This nut closes the front of a hand fuel pump's barrel, guides the plunger's rod, ends its pull, locks it shut and bears on the panel. From its front face, a spring washer (14.2 x 0.8 mm) must rest at 1 mm, the barrel (M16 x 0.75) ends at 9 mm and the panel with its 16.2 mm hole begins at 20 mm; the 9.94 mm rod carries a 2.5 x 14 mm cross pin, pressed in once the nut is on the rod, which must enter from the front, lock at 4 mm after a quarter turn and stay there under 31 N of outward spring force, yet free with 1 N m, while a 12.4 mm collar must stop at 7.15 mm. Loads are 250 N of pull, 3 N m of twist and 150 N sideways 87 mm ahead of the guide, in rain and dust, for 10,000 nuts a year.

An 18 mm hexagon of 6061-T6 is light, mills quickly and, once anodised, stands the weather.

The pin enters by two 3 mm notches that reach 8.3 mm from the axis. They point at the hexagon's corners, where 1.6 mm of wall remains at the thinnest behind the front chamfer; at the flats it would be 0.7 mm. Behind the lip, two milled tracks lead the pin to a 3.5 mm cross hole. This hole cuts seats 0.4 mm deep with 40 degree flanks into the lip, so springs hold the pin and a twist lifts it out. The pin is also pressed in through this hole.

Metal left between the tracks carries the 10 mm guide back to 7.15 mm and stops the collar. It offers about 11 mm², so 250 N makes 23 MPa.

Behind the barrel's shoulder a 16.2 mm relief clears the threading tool and leaves 0.9 mm of wall at the flats. The nut is tightened to 10 N m, so 3 N m on the handle cannot loosen it.

CAD program (OpenSCAD, mm):

```openscad
// Face nut. The notches lie along X, at two corners. The cross hole along Y seats the stop pin in the lip and ends its turn.

$fn = 96;

BARREL_D = 16;
NUT_AF = 18;
NUT_L = 20;
NOTCH_W = 3;
NOTCH_REACH = 8.3;
CROSS_D = 3.5;
CROSS_AT = 4.5;
// the lip that guides the rod and seats the stop pin
GUIDE_D = 10;
CUP_D = 14.5;
CUP_L = 1;
DETENT = 0.4;
// two bayonet tracks, each from a notch to the cross hole
TRACK_D = 15.6;
TRACK_W = 4;
TRACK_END_D = 6;
// the centres of a track's round ends, in degrees from its notch
TRACK_FROM = 20;
TRACK_TO = 75;
// the shoulder on the barrel's end
RECESS_D = 13.5;
RECESS_END = 9;
NUT_RELIEF_D = 16.2;
NUT_RELIEF_L = 2;
EDGE = 0.3;
LIP_END = CROSS_AT - CROSS_D / 2 + DETENT;
TRACK_END = LIP_END + TRACK_W;
eps = 0.001;

// A round piece, from corners [diameter, z].
module half_section(corners) {
    rotate_extrude()
        polygon([for (c = corners) [c[0] / 2, c[1]]]);
}

// A hexagon nut's turned outline: 30 degree chamfers from the flats to over the corners.
function nut_outline(af, length) =
    let (
        over = af / cos(30) + 0.4,
        rise = (over - af + 0.2) / 2 * tan(30)
    )
    [[af - 0.2, 0], [over, rise], [over, length - rise], [af - 0.2, length]];

// The point at this angle on a circle of diameter d.
function polar(d, angle) = d / 2 * [cos(angle), sin(angle)];

// The points of an arc, without its last one, where the next arc starts.
function arc(centre, d, from, to) =
    let (steps = ceil($fn * abs(to - from) / 360))
    [for (i = [0 : steps - 1]) centre + polar(d, from + (to - from) * i / steps)];

relief = RECESS_END + NUT_RELIEF_L;

module turned() {
    half_section(concat(nut_outline(NUT_AF, NUT_L), [
        [BARREL_D, NUT_L], [BARREL_D, relief], [NUT_RELIEF_D, relief], [NUT_RELIEF_D, RECESS_END],
        [RECESS_D, RECESS_END], [RECESS_D, TRACK_END], [GUIDE_D + 2 * EDGE, TRACK_END], [GUIDE_D, TRACK_END - EDGE],
        [GUIDE_D, CUP_L], [CUP_D, CUP_L], [CUP_D, EDGE], [CUP_D + 2 * EDGE, 0]
    ]));
}

track_inner_d = TRACK_D - 2 * TRACK_END_D;
track_mid_d = TRACK_D - TRACK_END_D;

module track() {
    polygon(concat(
        arc([0, 0], track_inner_d, TRACK_FROM, TRACK_TO),
        arc(polar(track_mid_d, TRACK_TO), TRACK_END_D, TRACK_TO + 180, TRACK_TO),
        arc([0, 0], TRACK_D, TRACK_TO, TRACK_FROM),
        arc(polar(track_mid_d, TRACK_FROM), TRACK_END_D, TRACK_FROM, TRACK_FROM - 180)
    ));
}

module notches() {
    hull()
        for (side = [-1, 1])
            translate([side * (NOTCH_REACH - NOTCH_W / 2), 0])
                circle(d = NOTCH_W);
}

module cross_hole() {
    translate([0, 0, CROSS_AT])
        rotate([90, 0, 0])
            cylinder(d = CROSS_D, h = 2 * NUT_AF, center = true);
}

module nut() {
    difference() {
        intersection() {
            translate([0, 0, -eps])
                cylinder(d = NUT_AF / cos(30), h = NUT_L + 2 * eps, $fn = 6);
            turned();
        }
        // tracks and notches go down from the floor of the recess
        translate([0, 0, TRACK_END + eps])
            mirror([0, 0, 1]) {
                for (angle = [0, 180])
                    rotate(angle)
                        linear_extrude(TRACK_W + eps)
                            track();
                linear_extrude(TRACK_END + 2 * eps)
                    notches();
            }
        cross_hole();
    }
}

nut();
```
